- Guides a telescoping boom sideways: it sits at the inner tube's tip, and the outer tube slides over it by 650 mm.
- Datum: outer side face of the inner tube.
- Inner tube: 7.94 mm wall, flat for 90 mm across. A cylinder runs close inside, so nothing may stand out there.
- Outer tube: its inner face is 4.76 mm away.
- Under the pad: a shim ring 28 × 40 × 1 mm, to set the play.
- Load: about 2.5 kN, from a pane at full reach on a cross slope.
- Greased, but grit gets in.
- Replaceable without welding. 120 a year.

Steel tubes would score each other here, so the pad is acetal, which slides well on greased steel and wears in their place. It is round, which makes it a quick turned part that can go in at any angle.

The head is 44 mm across and 3.5 mm thick. With the 1 mm shim it fills 4.5 of the 4.76 mm gap and leaves about 0.26 mm of play. Its edge is bevelled, so that it rides over grease and grit, and the remaining 42 mm face carries 2,500 N with 1.8 MPa.

A 27.8 mm spigot drops into a 28 mm hole in the tube's wall and takes the sliding force, so no screw is needed; the outer tube keeps the pad in. The spigot is 8 mm long. Over the shim it reaches 7 mm into the 7.94 mm wall and stays clear of the cylinder inside.

The part in build123d (millimetres):

```python
"""Wear pad. z = 0 is the underside of the head, which lies on the shim, 1 mm out from the inner tube's side face; +z points to the outer tube."""

from build123d import *

PAD_D = 44
PAD_T = 3.5
PAD_HOLE = 28


def outline(*corners):
    """A polygon; a third number rounds that corner."""
    with BuildSketch() as sketch:
        Polygon(*[c[:2] for c in corners], align=None)
        for x, y, radius in (c for c in corners if len(c) == 3):
            fillet(sketch.vertices().sort_by_distance((x, y, 0))[0], radius)
    return sketch.sketch


def lathe_profile(*corners):
    """Half a section from (diameter, z) corners, to revolve about z."""
    return Plane.XZ * outline(*[(c[0] / 2, *c[1:]) for c in corners])


with BuildPart() as pad:
    revolve(lathe_profile((0, -8), (PAD_HOLE - 1.2, -8), (PAD_HOLE - 0.2, -7.5), (PAD_HOLE - 0.2, 0), (PAD_D, 0), (PAD_D, PAD_T - 1), (PAD_D - 2, PAD_T), (0, PAD_T)), Axis.Z)

result = pad.part
```
